An air actuator with two parallel cylinders needs its damper end closed. Measure (y, z) from the centre of the housing's end face, 34 × 62 mm with 3 mm corner chamfers.

The cylinders, 22 mm bore, lie at (0, ±16.5). A hydraulic damper, M10 × 1 and 50 mm long, enters each cylinder at (0, ±18.5), with a 15 mm sealing washer and a lock nut outside. Drive air arrives through 3.1 mm holes at (13.5, 10) and (−13.5, −10). The first feeds the cylinder at −16.5, the second the one at +16.5. Tapped M4 holes are at (±12.5, ±26), and 3 mm dowels stand out 3.5 mm at (4, −1) and (−4, 1). A 0.4 mm gasket seals the joint.

A damper pushes outwards with a mean of 710 N, and the air reaches 8 bar. Keep within 20 mm of the end face. 1,500 a year.

The dampers want depth and the screws do not, so the thickness varies. The plate is 11 mm, and a rib 18.5 mm wide along the middle adds 5 mm. Each damper gets 15.3 mm of M10 × 1 thread below its washer seat, which steadies a 50 mm body. The M4 cap heads, 4 mm high, stand on the plate beside the rib and stay below its top. Their clearance shaves the rib's flanks by 0.45 mm.

Each air hole has to reach the cylinder on the other side of the centre line. A channel 3 mm wide and 2 mm deep in the inner face does that, and the gasket closes it. The second channel is the first turned by half a turn.

Recesses of 15.4 mm, 0.7 mm deep, centre the sealing washers and leave about 1.5 mm of rib on each side. I mill the cover from 6061-T6 flat bar from both faces, then anodise it.

CAD program (CadQuery, mm):

```python
"""Ribbed cover. Carries the dampers in its rib. Its inner face is x = 0."""

from math import atan2, degrees, hypot, radians, tan
import cadquery as cq

DRILL_POINT = 140
LEAD_IN = 0.3
HEIGHT = 34
EDGE_CHAMFER = 3
WIDTH = 62
BORE_Z = 16.5
RIB_COVER_T = 11
RIB_H = 5
RIB_W = 18.5
COVER_SCREWS = [(y, z) for y in (12.5, -12.5) for z in (26, -26)]
COVER_HOLE_D = 4.5
COVER_SINK_D = 7.4
DOWELS = [(4, -1), (-4, 1)]
DOWEL_D = 3
DOWEL_SOCKET_D, DOWEL_SOCKET_DEPTH = DOWEL_D + 0.1, 4
GALLERY_Y = 13.5
GALLERY_OUT_Z = 10
CHANNEL_W, CHANNEL_DEPTH = 3, 2
RIB_CHANNELS = [((GALLERY_Y, GALLERY_OUT_Z), (7.5, -12.5))]
WELL_OFFSET = 2
DAMPER_STUD_D, DAMPER_WASHER_D = 10, 15
WASHER_PLAY, WASHER_SEAT_DEPTH = 0.4, 0.7
DAMPERS = [(0, side * (BORE_Z + WELL_OFFSET)) for side in (1, -1)]


def point_length(d, point=DRILL_POINT):
    return d / 2 / tan(radians(point / 2))


def both_lines(y, z):
    """A place on the first air hole's line, and its twin on the second's, half a turn round."""
    return [(y, z), (-y, -z)]


def turned(profile):
    """A solid of revolution about X from (diameter, x) corners."""
    return (
        cq.Workplane("XY")
        .polyline([(x, d / 2) for d, x in profile])
        .close()
        .revolve(360, (0, 0, 0), (1, 0, 0))
    )


thickness = RIB_COVER_T + RIB_H
outer = cq.Workplane("YZ", origin=(-thickness, 0, 0))

cover = (
    cq.Workplane("YZ")
    .rect(HEIGHT, WIDTH)
    .extrude(-RIB_COVER_T)
    .edges("|X")
    .chamfer(EDGE_CHAMFER)
    .union(outer.rect(RIB_W, WIDTH).extrude(RIB_H))
    .cut(outer.pushPoints(COVER_SCREWS).circle(COVER_HOLE_D / 2).extrude(thickness))
    .cut(outer.pushPoints(COVER_SCREWS).circle(COVER_SINK_D / 2).extrude(RIB_H))
    .cut(outer.pushPoints(DAMPERS).circle(DAMPER_STUD_D / 2).extrude(thickness))
)

seat_d = DAMPER_WASHER_D + WASHER_PLAY
washer_seat = turned([
    (0, -thickness),
    (seat_d + 2 * LEAD_IN, -thickness),
    (seat_d, -thickness + LEAD_IN),
    (seat_d, -thickness + WASHER_SEAT_DEPTH),
    (0, -thickness + WASHER_SEAT_DEPTH),
])
for y, z in DAMPERS:
    cover = cover.cut(washer_seat.translate((0, y, z)))

dowel_socket = turned([
    (0, 0),
    (DOWEL_SOCKET_D + 2 * LEAD_IN, 0),
    (DOWEL_SOCKET_D, -LEAD_IN),
    (DOWEL_SOCKET_D, -DOWEL_SOCKET_DEPTH),
    (0, -DOWEL_SOCKET_DEPTH - point_length(DOWEL_SOCKET_D)),
])
for y, z in DOWELS:
    cover = cover.cut(dowel_socket.translate((0, y, z)))

# The air channels in the cover's inner face, for both lines
for (y1, z1), (y2, z2) in RIB_CHANNELS:
    channels = (
        cq.Workplane("YZ")
        .pushPoints(both_lines((y1 + y2) / 2, (z1 + z2) / 2))
        .slot2D(hypot(y2 - y1, z2 - z1) + CHANNEL_W, CHANNEL_W, degrees(atan2(z2 - z1, y2 - y1)))
        .extrude(-CHANNEL_DEPTH)
    )
    cover = cover.cut(channels)

result = cover
```
